- Carries one wheel of an outdoor robot on two bearings and joins it to the hull. 400 a year.
- Datum: the motor's face, on the wheel's axis; lengths run outward.
- Mounting plate: 0 to 7 mm, with a 20 mm H8 bore that the motor's boss fills to 2 mm. Four M4 threads on a 39 mm circle.
- Two hull sheets lie on the plate, up to 10 mm, with 21.5 mm holes; they must be clamped to it.
- Bearings: 15 x 24 x 5 mm, at 16 and 32.5, pressed on the hub beforehand. Snap ring for a 24 mm bore, 1.2 mm thick. A 2 mm felt ring goes outside it.
- A 16 mm coupling turns inside from 3 to 15 mm.
- Wheel rim: 52 mm mouth from 15.5 mm outward; its boss begins at 42.7.
- Load at 45 mm: 103 N radial, plus 7 N m from side force at the tyre.

Both bearings must share one axis, so they share one 24 mm H7 bore, cut in a single chucking together with the snap ring's groove. A 21 mm shoulder stops the inner bearing and the ring holds the outer, with 0.15 mm of float. The hub slides in with its bearings already on.

The 19.96 mm pilot enters the plate's bore by 3 mm, so the housing centres on the same surface as the motor. The 48 mm flange, 3 mm thick, clamps both sheets with four screws. Inside, 17.5 mm clears the coupling.

The barrel is 28 mm across, leaving a 2 mm wall. With about 10 N m on it, the stress is 10,000 / 990 = 10 MPa, so aluminium 6061 serves, turned from bar and anodised. It ends at 41.2 mm, 1.5 short of the rim's boss, with the felt ring in its mouth.

The part in CadQuery (millimetres):

```python
"""Bearing housing. Holds a wheel's two bearings in one bore, between a shoulder and a snap ring; its flange clamps both walls to the motor plate"""

from math import cos, radians, sin
import cadquery as cq

SHEET_T = 1.52
M4_CLEAR = 4.5
BOSS_D = 20
BEARING_D = 24
BEARING_W = 5
BEARINGS_AT = (16, 32.5)
RING_T = 1.2
RING_GROOVE_D = 24.8
RING_GROOVE_W = 1.3
HUB_FLOAT, FELT_T, FELT_GAP, LEAD_IN = 0.15, 2, 0.35, 0.4
PLATE_T = 7
HOUSING_D = 28
FLANGE_D = 48
FLANGE_T = 3
FLANGE_PCD = 39
PILOT_AT, PILOT_PLAY, PILOT_BORE, SHOULDER_D, SHOULDER_AT = 4, 0.04, 17.5, 21, 13
FLANGE_AT = PLATE_T + 2 * SHEET_T
INNER_AT, OUTER_AT = BEARINGS_AT
RING_END = OUTER_AT + BEARING_W + HUB_FLOAT + RING_T
HOUSING_END = RING_END + FELT_GAP + FELT_T
FLANGE_HOLES = [(FLANGE_PCD / 2 * cos(radians(a)), FLANGE_PCD / 2 * sin(radians(a))) for a in range(45, 360, 90)]

pilot, groove_at = BOSS_D - PILOT_PLAY, RING_END - RING_GROOVE_W
outside = [(pilot - 2 * LEAD_IN, PILOT_AT), (pilot, PILOT_AT + LEAD_IN), (pilot, FLANGE_AT), (FLANGE_D, FLANGE_AT), (FLANGE_D, FLANGE_AT + FLANGE_T),
           (HOUSING_D, FLANGE_AT + FLANGE_T), (HOUSING_D, HOUSING_END - LEAD_IN), (HOUSING_D - 2 * LEAD_IN, HOUSING_END)]
inside = [(BEARING_D + 2 * LEAD_IN, HOUSING_END), (BEARING_D, HOUSING_END - LEAD_IN), (BEARING_D, RING_END), (RING_GROOVE_D, RING_END), (RING_GROOVE_D, groove_at),
          (BEARING_D, groove_at), (BEARING_D, INNER_AT), (SHOULDER_D, INNER_AT), (SHOULDER_D, SHOULDER_AT), (PILOT_BORE, SHOULDER_AT), (PILOT_BORE, PILOT_AT)]
housing = (
    cq.Workplane("XZ")
    .polyline([(d / 2, z) for d, z in outside + inside])
    .close()
    .revolve(360, (0, 0, 0), (0, 1, 0))
    .copyWorkplane(cq.Workplane("XY", origin=(0, 0, FLANGE_AT + FLANGE_T)))
    .pushPoints(FLANGE_HOLES)
    .hole(M4_CLEAR)
)

result = housing
```
